Under a rotary table, a cap has to clamp the inner ring of the centre bearing onto the table's king pin and carry the scale ring that measures the table's angle. Taking the inner ring's lower face as datum, that ring spans 240 to 266 mm in diameter, the pin ends 1 mm above the face as a flat ring from 90 to 236 mm, and the fixed housing round the cap has a 272 mm bore that ends 40 mm below; the scale ring, 256 mm in bore and 20 mm high, must sit from 60 to 80 mm below, where a fixed head reads its outside. The cap turns with the table at up to 2 rpm in oily air, can be reached only from below, and is needed 24 times a year.

One turned cup of C45 does both jobs. Its 25 mm floor presses on the bearing's inner ring. The pin ends 1 mm short, so the screws clamp the ring and not the pin.

From the floor a wall hangs down to 80 mm, which brings the scale ring below the housing, where the head can read it. The wall is 264 mm outside and clears the housing's bore by 4 mm all round. At 60 mm it steps in to a seat 0.024 mm larger than the scale ring's bore, for a light press fit against a shoulder.

Four M16 screws on a 160 mm circle go up into the pin. Their heads lie inside the open cup, where a key reaches them from below.

Nothing centres the cap on the pin. Its 17.5 mm holes let it shift 0.75 mm each way, so the scale ring is set true with a dial gauge before the screws are tightened. The ring's seat is turned in one chucking.

CAD program (FreeCAD, mm):

```python
"""King pin cap. Clamps the centre bearing's inner ring and carries the ring of the angle encoder.

z points up, and the inner ring's lower face lies at z = 1200.
"""

import math
import FreeCAD as App
import Part
from FreeCAD import Vector


def circle(diameter, count, z=0):
    turns = [math.radians(360 * k / count) for k in range(count)]
    return [Vector(diameter / 2 * math.cos(a), diameter / 2 * math.sin(a), z) for a in turns]


CLEARANCE = {16: 17.5}
SEAT_FIT = 0.012
SCALE_W = 20
SCALE_DROP = 30
CENTRE_BEARING_Z = 1200
CENTRE_BOSS_Z = (1160, 1315)
KING_PIN_D = 264
SCALE_RING_BORE = 256
SCALE_RING_Z = CENTRE_BOSS_Z[0] - SCALE_DROP - SCALE_W / 2

d = 16
grip = 25  # the thickness clamped
seats = circle(160, 4, CENTRE_BEARING_Z - grip)  # where the heads bear

r, seat, floor, shoulder = KING_PIN_D / 2, SCALE_RING_BORE / 2 + SEAT_FIT, CENTRE_BEARING_Z - grip, SCALE_RING_Z + SCALE_W
radius = 2

# A profile of (radius, z) revolved about the z axis
corners = [(105 - radius, floor), (30, floor), (30, CENTRE_BEARING_Z), (r - 1, CENTRE_BEARING_Z), (r, CENTRE_BEARING_Z - 1),
           (r, shoulder), (seat, shoulder), (seat, SCALE_RING_Z + 2), (seat - 1, SCALE_RING_Z),
           (105, SCALE_RING_Z), (105, floor - radius)]
points = [Vector(x, 0, z) for x, z in corners]
reach = radius * math.sqrt(0.5)
middle = Vector(105 - radius + reach, 0, floor - radius + reach)
arc = Part.Arc(points[-1], middle, points[0]).toShape()
profile = Part.Face(Part.Wire(Part.makePolygon(points).Edges + [arc]))
cap = profile.revolve(Vector(0, 0, 0), Vector(0, 0, 1), 360)

cap = cap.cut([Part.makeCylinder(CLEARANCE[d] / 2, grip, point) for point in seats])

result = cap
Part.show(result)
```
